An M12 inductive switch must look up at the edge of a passing table, beside a bed girder. Design its holder. With the switch's upright axis as datum, the girder's side is 34 away, its upper corner is rounded to 12, and its top is the mounting face. Two M6 threads there lie 58 from the axis, 24 apart. A rail bar begins 74 from the axis.

The switch is 60 long and is set by two thin nuts, 17 across flats. Its nose stands 44 above the girder's top, 2 below the table, and it senses up to 4. Nothing touches it in use, but someone may tug its cable with 50 N. Wood dust everywhere; 96 a year.

A flat plate on the girder's top is enough: the nuts set the height, so no bend or slot is needed. It is laser cut from 5 mm S235, 83 × 44. A tug of 50 N, 46 from where the flat top begins, gives 2.3 N m, or 13 N/mm², so the gap to the table stays as set.

The switch hole is 12.5, for an M12 thread with little play, and 15 of plate beyond its axis gives the nuts a full seat. Two 6.6 holes take the screws. The plate ends 10 past them, at 68, and so stays 6 clear of the rail bar. Two screws 24 apart keep it from turning. Corners are rounded to 4, and tumbling breaks the edges before powder coating.

The model, in build123d:

```python
"""Y switch plate."""

from build123d import *

def grid(xs, ys):
    return [(x, y) for x in xs for y in ys]


def both(v, about=0):
    return (about - v, about + v)


CLEAR = {3: 3.4, 5: 5.5, 6: 6.6, 8: 9, 10: 11, 12: 13.5, 16: 17.5, 20: 22}  # ISO 273, medium
SWITCH_HOLE = 12.5
SWITCH_PLATE_T = 5
Y_PLATE_BOLTS = grid([58], both(12))
CUT = Mode.SUBTRACT


def rect(x0, x1, y0, y1, r=0, mode=Mode.ADD):
    with Locations(((x0 + x1) / 2, (y0 + y1) / 2)):
        RectangleRounded(x1 - x0, y1 - y0, r, mode=mode) if r else Rectangle(x1 - x0, y1 - y0, mode=mode)


def circles(d, spots=((0, 0),), mode=CUT):
    with Locations(*spots):
        Circle(d / 2, mode=mode)


bolts = Y_PLATE_BOLTS
wide = 44

with BuildPart() as p:
    with BuildSketch():
        rect(-15, max(x for x, _ in bolts) + 10, *both(wide / 2), 4)
        circles(SWITCH_HOLE)
        circles(CLEAR[6], bolts)
    extrude(amount=SWITCH_PLATE_T)

result = p.part
```
